Two lower doors close the front of a microwave reactor's cabinet, with an upright slit of 4 between them. The left door carries a lip that covers the slit and laps over the right one. We need a border for the right door's free edge that the lip can lap over, and that stiffens this edge.

All positions are on the right door's face: across from its hinge line, up from the floor.

- The door is 2 mm sheet and ends at 633 across. Its face is flat to 629; from there the sheet bends back, with an outside radius of 4.
- The lip reaches in to 623 across. Its underside stands 2 above the door's face and must not rub.
- Below, a level strip on the same face has its upper edge at 166. Above, another has its lower edge at 1295. Both end at 618 across. No gap should show between them and the border.

The border is touched by hand each time the door is opened, in a dry room. Ten a year.

The lip decides the thickness. It stands 2 above the door, so a border of 1.5 sheet on 0.2 of glue leaves 0.3 of air; 2 mm sheet would rub. I use 5052, cut by laser, folded on the brake with four bends and brushed.

The border is 43 wide and ends flush with the door's edge at 633. Its outer 12 are flat, and the lip laps over 10 of them. Next to this flat a ridge 5 high rises, starting at 621 and so 2 clear of the lip's end. A second flat, 9 wide, follows on the inner side. The inner flat lies on the door in full, the outer one with 8 of its 12, as the door's sheet bends away at 629. Both are too narrow for spot welds, which want an overlap of about 19 in aluminium of 1.5. They must be glued to the door along their whole length with structural epoxy, in a layer of no more than 0.2; then ridge and door sheet form a hollow rib that stiffens the free edge.

The outer 4 stand free over the door's bend, where a hand takes hold, and the laser leaves edges square and sharp. Here they are rounded by 0.5 on both faces of the sheet, round the corners too, with a file before brushing. All other edges are deburred.

The length is 1129, from 166 to 1295, which fills the space between the two level strips. The two outer corners are rounded to 2. At the two inner ones this would leave a notch of 2 by 2 beside the level strips, in which the door shows, so these are square. The level strips' own corners at 618 leave such a notch too, as they are rounded by 2 below and by 1 above; I ask their designer to cut these two square as well.

The part in OpenSCAD (millimetres):

```openscad
// Lower edge strip. x counts from the door's hinge line, y from the strip's middle,
// which lies 730.5 above the floor, and z outward from the door's face.

$fn = 96;

DOOR_H = 1164;
DOOR_FAR = 633;
LOWER_DOOR_Z = 725;
STRIP_T = 1.5;
RIDGE_H = 5;
FLAT_STRIP_W = 12;
EDGE_SECTION = [[590, 0], [599, 0], [606, RIDGE_H], [614, RIDGE_H], [621, 0], [DOOR_FAR, 0]];
LOWER_STRIP = [166, LOWER_DOOR_Z + DOOR_H / 2 - FLAT_STRIP_W];
section = EDGE_SECTION;
ends = LOWER_STRIP;

bend_r = 1.5 * STRIP_T; // at mid-thickness
corner_r = 2; // the two outer corners
edge_r = 0.5; // on both faces, where a hand takes hold
free_w = 4; // stands free over the door's bend
bend_steps = 12;
eps = 0.01;

length = ends[1] - ends[0];
last = len(section) - 1;

function heading(p, q) = atan2(q[1] - p[1], q[0] - p[0]);
function normal(a) = [-sin(a), cos(a)];

// Arc around corner i of the section, d above the middle of the sheet
function bend(i, d) =
    let (
        a = heading(section[i - 1], section[i]),
        b = heading(section[i], section[i + 1]),
        s = sign(b - a),
        centre = section[i] + [0, STRIP_T / 2]
            + s * bend_r / cos((b - a) / 2) * normal((a + b) / 2)
    )
    [for (k = [0 : bend_steps])
        centre - (s * bend_r - d) * normal(a + (b - a) * k / bend_steps)];

// One face of the sheet, running slightly past both long edges
function skin(d) = concat(
    [section[0] + [-eps, STRIP_T / 2 + d]],
    [for (i = [1 : last - 1]) each bend(i, d)],
    [section[last] + [eps, STRIP_T / 2 + d]]
);

module profile() {
    top = skin(STRIP_T / 2);
    bottom = skin(-STRIP_T / 2);
    polygon(concat(bottom, [for (i = [len(top) - 1 : -1 : 0]) top[i]]));
}

// The part on the door, square where it meets the level strips
module outline() {
    translate([section[0][0], -length / 2])
        square([DOOR_FAR - free_w - section[0][0], length]);
}

// Rounded rim about a corner's centre, running slightly past both faces of the sheet
module rim(x, y) {
    translate([x, y, 0])
        rotate_extrude()
            hull()
                for (z = [edge_r - eps, STRIP_T - edge_r + eps])
                    translate([corner_r - edge_r, z])
                        circle(edge_r, $fn = 24);
}

// The part over the door's bend, with its corners and edges rounded
module free_part() {
    x = DOOR_FAR - corner_r;
    y = length / 2 - corner_r;
    hull() {
        rim(x - free_w, -y);
        rim(x - free_w, y);
        rim(x, -y);
        rim(x, y);
    }
}

module strip() {
    intersection() {
        rotate([90, 0, 0])
            linear_extrude(height = length + 2 * eps, center = true)
                profile();
        union() {
            translate([0, 0, -eps])
                linear_extrude(height = RIDGE_H + STRIP_T + 2 * eps)
                    outline();
            free_part();
        }
    }
}

strip();
```
